Above the front opening of an ice chamber, spray must not escape between the cup tray and the rail that a splash curtain hangs from. This part closes that gap and carries the rail. x is measured from the chamber's middle, y back from the cabinet front, z up.

It fixes to two plastic bosses on the tray, with tops at z 505, x ±270, y 163. The tray's fence begins at y 172, and a loose cover lies above z 507. The rail is 1 mm stainless, 692 mm long; its back face is at y 148 and it needs a lap from z 428 to 443. The side walls beside the rail leave x ±347.5 at z 428.

Rail and curtain weigh about 1.3 kg. Cubes knock the curtain outward; allow 10 N at z 421. Cold spray reaches the inside all day. Make 3,000 a year.

An angle reaches from the bosses to the rail with one bend. It is 304 stainless, 1 mm thick: spray wets it constantly, and the stainless rail can then be spot-welded to it.

The top leg lies on the bosses at z 505 and is 23 mm deep, ending 1 mm in front of the tray's fence. Its upper face is at z 506, under the cover. The front leg hangs 78 mm down at y 148, to z 428, and gives the rail its 15 mm lap. The length is 692 mm, to match the rail, with 1.5 mm free at each side wall.

The 10 N knock acts 84.5 mm below the top leg, a moment of 845 N·mm. If only 40 mm of sheet at each screw takes it, the modulus is 13 mm³ and the stress about 63 MPa, which 304 carries easily. Two 4.5 mm holes take the screws.

The part in CadQuery (millimetres):

```python
"""Header."""

import cadquery as cq

SKIN = 1
CLEAR = 4.5
PLATEN_Y = (172, 470)
FILL_CLIP_Y = (163, 479)
HEADER_Y = 148
HEADER_TOP = 506
HEADER_HALF = 346
STRIP_Z = (413, 443)

HEADER_SCREWS = [(x, FILL_CLIP_Y[0]) for x in (-270, 270)]

header = (
    cq.Workplane("YZ")
    .polyline([
        (PLATEN_Y[0] - 1, HEADER_TOP),
        (HEADER_Y, HEADER_TOP),
        (HEADER_Y, STRIP_Z[1] - 15),
        (HEADER_Y + SKIN, STRIP_Z[1] - 15),
        (HEADER_Y + SKIN, HEADER_TOP - SKIN),
        (PLATEN_Y[0] - 1, HEADER_TOP - SKIN),
    ])
    .close()
    .extrude(HEADER_HALF, both=True)
)
header = header.edges(
    cq.selectors.NearestToPointSelector((0, HEADER_Y, HEADER_TOP))
).fillet(2 * SKIN)
header = header.edges(
    cq.selectors.NearestToPointSelector((0, HEADER_Y + SKIN, HEADER_TOP - SKIN))
).fillet(SKIN)

screw_holes = (
    cq.Workplane("XY", origin=(0, 0, HEADER_TOP + 1))
    .pushPoints(HEADER_SCREWS)
    .circle(CLEAR / 2)
    .extrude(-10)
)
header = header.cut(screw_holes)

result = header
```
